- Purpose: carry a UAV's flight computer, power board, receiver and override switch between two frame sides.
- Datum: x aft from the nose, y from the centreline. The tray's middle plane is fixed by slots in the sides.
- The sides' inner faces are at y = ±66 and they are 2 mm thick. Their slots are 20.2 x 3.2 mm, at x = 416 and 492.
- Flight computer: four rubber dampers with 3.2 mm necks, made for a 3 mm panel, at x = 396.5 and 459.5, y = ±21.5.
- Power board: four 2.2 mm tapping screws at x = 472.5 and 511.5, y = ±32.5. They run on into plywood pads glued under the tray, each 7 mm along x, 13 mm along y and 6 mm thick.
- Receiver and switch, up to 40 x 24 mm, are taped down at x = 426, y = ±45.
- Wing screws lie below, beside the frame sides at x = 378 and 528. Fingers must reach them from above.
- Wing leads rise beside the boards near x = 474.
- The equipment weighs under 150 g; allow 4 g.

At 4 g the equipment presses with only 6 N, so access shapes this tray more than strength does. It is a laser-cut sheet of 3 mm plywood, the thickness the dampers and slots need.

Between x = 402 and 504 it fills the full 132 mm between the sides. Four 20 mm tabs go through them. Ahead and behind, it narrows to 84 mm. That leaves 24 mm on each side for a finger to reach the wing screws.

Holes of 3.2 mm hold the damper necks, and 1.6 mm pilots take the tapping screws. Windows of 50 × 44 and 26 × 52 mm under the boards save weight without touching their fixings. Two more, 42 × 16 mm at y = ±50, let the wing leads up beside the power board.

CAD program (build123d, mm):

```python
"""Instrument tray."""

from build123d import *

PLY = 3
SIDE_T = 2
SIDE_Y = 67
SIDE_IN, SIDE_OUT = SIDE_Y - SIDE_T / 2, SIDE_Y + SIDE_T / 2
DECK_X = (390, 520)
DECK_TABS = (416, 492)
DECK_ARMS, FINGER_Y = (402, 504), 42  # ahead of its arms and behind them, fingers reach the wing screws
TRAY_TAB = 20
BOARD_EDGE = 3.5
COMPUTER, COMPUTER_X, POWER_BOARD, POWER_BOARD_X = (70, 50), 428, (46, 72), 492
DAMPER_NECK = 3.2
PILOT = 1.6


def windows(places, length, width, radius=6):
    with Locations(*places):
        RectangleRounded(length, width, radius, mode=Mode.SUBTRACT)


def holes(places, d):
    with Locations(*places):
        Circle(d / 2, mode=Mode.SUBTRACT)


def tray_outline(span, tabs):
    with Locations((sum(span) / 2, 0)):
        Rectangle(span[1] - span[0], 2 * SIDE_IN)
    with Locations(*[(x, 0) for x in tabs]):
        Rectangle(TRAY_TAB, 2 * SIDE_OUT)


def board_holes(size, x=0):
    return [(x + u * (size[0] / 2 - BOARD_EDGE), v * (size[1] / 2 - BOARD_EDGE)) for u in (-1, 1) for v in (-1, 1)]


DAMPERS, BOARD_SCREWS = board_holes(COMPUTER, COMPUTER_X), board_holes(POWER_BOARD, POWER_BOARD_X)


def narrow_part(span):
    with Locations((sum(span) / 2, 0)):
        RectangleRounded(span[1] - span[0], 2 * FINGER_Y, 4)


with BuildPart() as tray:
    with BuildSketch():
        tray_outline(DECK_ARMS, DECK_TABS)
        narrow_part(DECK_X)
        holes(BOARD_SCREWS, PILOT)
        holes(DAMPERS, DAMPER_NECK)
        windows([(COMPUTER_X, 0)], 50, 44)
        windows([(POWER_BOARD_X, 0)], 26, 52)
        windows([(474, -50), (474, 50)], 42, 16)  # the wing leads come up here
    extrude(amount=PLY / 2, both=True)

result = tray.part
```
